Two of these members run along the sides of a robot's cabinet, just under its 3 mm steel deck, and tie the plate that carries the arm to the corner posts. Measured from the plate's edge, the face of the 40 mm square steel post is 535 mm away on the same centre line; the 16 mm thick plate and the member both touch the deck's underside, and a door's wire stay hangs from the member's underside at 250 mm. If the arm's turning drive gave its full 430 N m, shared across 536 mm between the two members, it would put about 800 N along each, and a person may rest 1,000 N on the deck at mid-length; the inside is dry, and 300 are needed a year.

Square tube suits this place: its flat top supports the deck, its flat underside takes the stay, and its end covers the post's 40 mm face. S235 welds to both neighbours.

I take 40 x 40 x 3 mm and saw it square to 535 mm, with no other work.

The load along it gives only 800 / 421 = 2 MPa. A person's 1,000 N at mid-length, with the ends taken as free to turn, gives 1,000 × 535 / 4 = 134 N m, or about 29 MPa, and a sag of about 0.16 mm. Strength is ample; the post's width decides the section.

The part in build123d (millimetres):

```python
"""Deck rail, drawn upright: z = 0 is the end at the arm plate's edge, and the far end meets the post.

POST_X (the post's centre) and ARM_PLATE_X (the plate's edge) are measured along the robot from its middle.
"""

from build123d import *

TUBE = 40
TUBE_WALL = 3
POST_X = 335
ARM_PLATE_X = -220


def slab(l, w, r, z0, z1, at=Pos(), mode=Mode.ADD):
    with BuildSketch() as face:
        RectangleRounded(l, w, r)
    extrude(at * Pos(0, 0, z0) * face.sketch, z1 - z0, mode=mode)


DECK_RAIL_L = POST_X - TUBE / 2 - ARM_PLATE_X
length = DECK_RAIL_L

with BuildPart() as part:
    slab(TUBE, TUBE, 2 * TUBE_WALL, 0, length)
    slab(TUBE - 2 * TUBE_WALL, TUBE - 2 * TUBE_WALL, TUBE_WALL, 0, length, mode=Mode.SUBTRACT)

result = part.part
```
